A small linear servo reads its position from two printed strips, one carbon and one silver. The wiper joins them electrically and travels with the slider.

- Strips: each 1.0 mm wide and 12.8 mm long, centres 1.6 mm apart.
- It hangs under the slider's foot, 4.5 mm long and 2.7 mm wide, whose flat underside is 1.05 mm above the strips.
- Two 0.5 mm plastic studs on the foot's centre line, 0.65 mm in front of its middle and 0.95 mm behind, are staked from below to heads 1.0 mm across and 0.2 mm high. The staking tool needs a way to them.
- Between the hard stops, the foot's middle goes from 1.75 mm inside the strips' front end to 0.35 mm past their rear end. Contact must never leave the strips.
- Speed about 80 mm/s. Press lightly, a few hundredths of a newton per strip, to spare the ink.
- 100,000 a year, used in damp air without a cover.

Light, steady pressure from only 1.05 mm of height calls for a long thin spring, so the wiper is stamped from 0.08 mm phosphor bronze and folded back on itself.

A flat leg, 2.0 mm wide, lies against the foot with two 0.6 mm holes for the studs. At its rear end the strip turns down and forward into an arm 3.1 mm long, split into two fingers 0.4 mm wide with centres 1.6 mm apart. The fold puts the contacts about 1.2 mm in front of the foot's middle, so they stay on the strips at both stops.

The gap between the fingers is 1.2 mm, which lets the staking tool reach the 1.0 mm heads. The tips turn up by 45°, so a rounded bend slides on the ink in both directions.

The shape is as fitted. Free, the fingers open 6° further, for about 0.04 N each. Where they narrow to 0.4 mm, 2.2 mm from the contact, that bends them to 0.04 × 2.2 / 0.00043 = 205 MPa, which spring-hard bronze takes.

CAD program (FreeCAD, mm):

```python
"""Wiper, drawn upside down. The leg lies along x on z = 0, and two fingers fold back over it.

z points down from the foot's underside and x to the rear, from the leg's front end, 1.3 in front of the foot's middle.
"""

import FreeCAD as App
import Part
from FreeCAD import Vector
from math import cos, radians, sin

FOOT_BOTTOM = 1.1
STUDS = (-0.65, 0.95)  # along the slider
STRIP_GAUGE = 1.6
STRIP_T = 0.05  # the ink is 0.015 thick; it is drawn as one layer with the lands and mask under it
WIPER_T, WIPER_BEND_R, FINGER_W = 0.08, 0.18, 0.4
WIPER_W = STRIP_GAUGE + FINGER_W
WIPER_START, LEG_L, WEB_L, TIP_L = -1.3, 3.2, 0.1, 0.3
WIPER_BENDS = (90, 82, 45)  # leg to web, web to fingers, fingers to tips
WIPER_REACH = FOOT_BOTTOM - STRIP_T
FINGER_L = (WIPER_REACH - 2 * (WIPER_BEND_R + WIPER_T) - WEB_L) / cos(radians(WIPER_BENDS[1]))
FINGER_ROOT = 0.3
STUD_HOLE_D = 0.6


def direction(angle):
    return Vector(cos(radians(angle)), 0, sin(radians(angle)))


def bent_side(radius, z):
    """One side of the sheet's profile, from the leg's front end at height z: its edges and its end point."""
    edges = []
    start = Vector(0, -WIPER_W / 2, z)
    centre = Vector(LEG_L, -WIPER_W / 2, WIPER_BEND_R + WIPER_T)
    heading = 0
    for angle, length in zip(WIPER_BENDS, (WEB_L, FINGER_L, TIP_L)):
        a, b, c = [centre + direction(heading + turn - 90) * radius for turn in (0, angle / 2, angle)]
        edges += [Part.LineSegment(start, a).toShape(), Part.Arc(a, b, c).toShape()]
        heading += angle
        start = c
        centre = centre + direction(heading) * length
    end = centre + direction(heading - 90) * radius
    edges.append(Part.LineSegment(start, end).toShape())
    return edges, end


outer, outer_end = bent_side(WIPER_BEND_R + WIPER_T, 0)
inner, inner_end = bent_side(WIPER_BEND_R, WIPER_T)
tip = Part.LineSegment(outer_end, inner_end).toShape()
front = Part.LineSegment(Vector(0, -WIPER_W / 2, WIPER_T), Vector(0, -WIPER_W / 2, 0)).toShape()
profile = Part.Wire(outer + [tip] + inner[::-1] + [front])
wiper = Part.Face(profile).extrude(Vector(0, WIPER_W, 0))

# gap between the fingers, round at their root
gap_r = (STRIP_GAUGE - FINGER_W) / 2
gap_end = LEG_L - FINGER_ROOT
gap_z = 2 * WIPER_T
p1 = Vector(-LEG_L, -gap_r, gap_z)
p2 = Vector(gap_end - gap_r, -gap_r, gap_z)
p3 = Vector(gap_end, 0, gap_z)
p4 = Vector(gap_end - gap_r, gap_r, gap_z)
p5 = Vector(-LEG_L, gap_r, gap_z)
gap = Part.Wire([
    Part.LineSegment(p1, p2).toShape(),
    Part.Arc(p2, p3, p4).toShape(),
    Part.LineSegment(p4, p5).toShape(),
    Part.LineSegment(p5, p1).toShape(),
])
wiper = wiper.cut(Part.Face(gap).extrude(Vector(0, 0, WIPER_REACH)))

for y in STUDS:
    wiper = wiper.cut(Part.makeCylinder(STUD_HOLE_D / 2, WIPER_T, Vector(y - WIPER_START, 0, 0)))

result = wiper.removeSplitter()
Part.show(result)
```
